- Purpose: the fixed upper end of a wheel suspension's two nested springs, in an indoor robot.
- It sits on the top of an upright steel rod of 10 mm diameter, which has an M6 thread in its end.
- Outer spring: a coil of 30 mm outside and 25 mm inside diameter. Its top coil lies 6 mm above the rod's end and pushes up with at most 75 N.
- Inner spring: a hollow rubber cylinder, 22 mm outside, round the rod. Its top is level with the rod's end, and it pushes up with at most 425 N.
- The coil must stay centred while its lower end shifts about 4 mm to and fro.
- A steel plate lies 21 mm above the rod's end; any fastener must fit under it too.
- 300 pieces a year.

Two springs end at two heights, so the seat is a stepped disc. A spigot of 24 mm, 6 mm long, enters the coil with 0.5 mm of room all round and keeps it centred. Its flat end covers the rubber spring's 22 mm. The flange above it is 34 mm wide, 2 mm more than the coil on every side, and 4 mm thick.

An M6 screw through a 6.6 mm bore holds it to the rod and takes the full 500 N in tension, which is little for that size. Seat and button head rise about 13 mm, so they clear the plate above.

All the faces are round about one axis, so it is turned from 6061-T6 bar and parted off. A 1 mm bevel on the spigot leads it into the coil.

The model, in FreeCAD:

```python
"""Spring seat."""

import FreeCAD as App
import Part
from FreeCAD import Vector

CLEAR = {3: 3.4, 4: 4.5, 5: 5.5, 6: 6.6, 8: 9}  # clearance holes
SEAT_D = 34
SEAT_T = 4
SEAT_SPIGOT = (24, 6)


def turned(corners):
    """The half section (r, z) of a round piece."""
    points = [Vector(r, 0, z) for r, z in corners]
    return Part.Face(Part.makePolygon(points + points[:1]))


spigot, high = SEAT_SPIGOT[0] / 2, SEAT_SPIGOT[1]
section = turned([(CLEAR[6] / 2, 0), (spigot - 1, 0), (spigot, 1), (spigot, high), (SEAT_D / 2, high), (SEAT_D / 2, high + SEAT_T), (CLEAR[6] / 2, high + SEAT_T)])
seat = section.revolve(Vector(0, 0, 0), Vector(0, 0, 1), 360)

result = seat
Part.show(result)
```
